- Closes the moving end of a vacuum interrupter, between the ceramic tube's seal ring and the bellows round the stem. Vacuum inside, one bar outside.
- Datum: its outer face, z = 0; positive into the bottle.
- Seal ring: soft copper, 80 mm outside, 70.5 inside, its face at z = 7. The joint must be a narrow, vacuum-tight braze.
- A centring ring with a 73.7 mm flange, 0.5 mm thick, lies on that face inside this part and locates it.
- Bellows: its end is at z = 1, and its 35 mm cuff, 3 mm long with a 1 mm radius at the mouth, needs a round seat to braze on.
- A guide sleeve, 32.7 mm across here, passes through the middle from outside.
- A flat steel ring, 53.1 mm outside and 36 inside, is brazed on the outer face.
- Brazing at 900 °C, then 820 °C.
- Make 20,000 a year.

Both seals can come from one sheet: a shallow cup whose floor is drawn inward into a neck. A separate bellows seat would add another vacuum joint.

I use 1 mm stainless 304L, which draws well and brazes. The cup is 76 mm outside and 7 mm high. Its inside, 74 mm, fits over the 73.7 mm flange, and its rim stands edge-on on the copper ring, so the seal is a thin line that the soft ring can follow on cooling.

The neck is 34.9 mm outside, 0.1 under the cuff for braze, and stands 5 mm high so that it passes right through the 3 mm cuff. A 0.8 mm chamfer leads the bellows on, and a 1 mm radius at the root matches the cuff's mouth. The neck's bore is 32.9 mm, just clear of the guide sleeve. Drawing alone doesn't hold these diameters. It also thins the neck: opened from a hole of about 26 mm to a mean 34 mm, the 1 mm sheet is left with about 1 × √(26/34) = 0.87 mm at the lip, so the 1 mm wall as drawn can't be reached and there is nothing to shave. Before the part is made, the neck's wall must go to 0.85 mm, which makes its bore 33.2 mm, and its chamfer to 0.5 mm, so that the lip isn't a knife edge. The neck is then ironed to size between a punch and a ring, and its outside stays 34.9 mm.

CAD program (build123d, mm):

```python
"""Moving cap."""

from build123d import *

BRAZE_PLAY = 0.1  # off the diameter of each brazed spigot
CAP_D, CAP_H, CAP_T, CAP_R = 76, 7, 1, 2.5
CAP_NECK_H, CAP_NECK_R, CAP_LEAD = 5, 1, 0.8  # the neck that takes the bellows' cuff
BELLOWS_BORE = 35
CUFF_SEAT_D = BELLOWS_BORE - BRAZE_PLAY
ON_BASE = (Align.CENTER, Align.CENTER, Align.MIN)


def rim(part, end):
    """The outer edge of the lowest (0) or highest (-1) face."""
    return part.faces().sort_by(Axis.Z)[end].outer_wire().edges()


def corners(sketch, *points):
    """The corners of a section that lie at these (radius, height) points."""
    return [sketch.vertices().sort_by_distance(p)[0] for p in points]


def cup(d, h, t, r, hole=0):
    """A drawn cup, open upward."""
    with BuildPart() as p:
        Cylinder(d / 2, h, align=ON_BASE)
        fillet(rim(p, 0), r)
        offset(amount=-t, openings=p.faces().sort_by(Axis.Z)[-1])
        if hole:
            Hole(hole / 2)
    return p.part


seat, bore = CUFF_SEAT_D / 2, CUFF_SEAT_D / 2 - CAP_T
root = seat + 2 * CAP_NECK_R
with BuildPart() as p:
    add(cup(CAP_D, CAP_H, CAP_T, CAP_R, 2 * root))
    with BuildSketch(Plane.XZ) as s:  # the neck
        Polygon((bore, 0), (root, 0), (root, CAP_T), (seat, CAP_T), (seat, CAP_NECK_H), (bore, CAP_NECK_H), align=None)
        fillet(corners(s, (seat, CAP_T)), CAP_NECK_R)
        fillet(corners(s, (bore, 0)), CAP_NECK_R + CAP_T)
        chamfer(corners(s, (seat, CAP_NECK_H)), CAP_LEAD)
    revolve()

result = p.part
```
